Two belt drives at the back of a robot's arm each need a short shaft between motor coupling and pulley, so that the motor bears no belt pull. One design must serve both, though their belts run in different rows. From the outer face of the bearing housing, two 15 x 32 x 9 ball bearings lie 0 to 9 mm and 41 to 50 mm inward. Outward, the 18 mm wide pulley is centred at 15 mm in one drive and at 35 mm in the other, and a clamping coupling hub bored 15 grips from 45 mm on; the motor's shaft end is at 64 mm.

Peak torque is 12 N m, and the belt then pulls 380 N. We build 2,400 of these a year.

Making one shaft for both drives costs only a second keyway, so I cut one for each belt row, centred 15 and 35 mm outside the housing. Both are 5 mm wide and 3 mm deep.

C45 bar is strong enough unhardened, since nothing runs directly on it. The worst section is the circlip groove beside the outer bearing, 14.3 mm across. With the pulley in the far row, 380 N × 34.5 mm bends it to about 46 MPa before belt tension is added.

The shaft is 116.5 mm long. Its middle is 19 mm thick, which gives each bearing a shoulder, and a circlip outside each bearing holds it there. Both ends are turned to 15.011 mm, a light press for the rings that also suits the pulley and the clamping hub. The shaft stops 1.5 mm short of the motor's.

The model, in CadQuery:

```python
"""Input shaft. Its inner end lies at z = 0, and z runs outward, to the motor; the outer face of the bearing housing lies at z = 54."""

import cadquery as cq

KEY_WIDE, KEY_LONG, KEY_SUNK = 5, 16, 3  # DIN 6885 A for shafts of 15
CIRCLIP_GROOVE, CIRCLIP_SLOT = 14.3, 1.1  # DIN 471
LEAD_IN = 0.5

JOURNAL = 15.011
STEPS = [(JOURNAL, 13), (19, 45), (JOURNAL, 116.5)]  # diameter, to z
KEYS = [69, 89]  # it has a keyway for either belt
GROOVES = [4 - CIRCLIP_SLOT, 54]

# From z = 0 through the steps, with a lead-in at both ends
result = cq.Workplane("XY")
z = 0
for d, to in STEPS:
    result = result.union(cq.Workplane("XY", origin=(0, 0, z)).circle(d / 2).extrude(to - z))
    z = to
result = result.faces("<Z or >Z").edges().chamfer(LEAD_IN)

# Circlip grooves
for z in GROOVES:
    result = result.cut(
        cq.Workplane("XY", origin=(0, 0, z))
        .circle(CIRCLIP_GROOVE / 2 + 4)
        .circle(CIRCLIP_GROOVE / 2)
        .extrude(CIRCLIP_SLOT)
    )

# Keyways
keyway_floor = cq.Plane(origin=(JOURNAL / 2 - KEY_SUNK, 0, 0), xDir=(0, 0, 1), normal=(1, 0, 0))
result = result.cut(
    cq.Workplane(keyway_floor)
    .pushPoints([(z, 0) for z in KEYS])
    .slot2D(KEY_LONG, KEY_WIDE)
    .extrude(KEY_SUNK + 0.5)
)
```
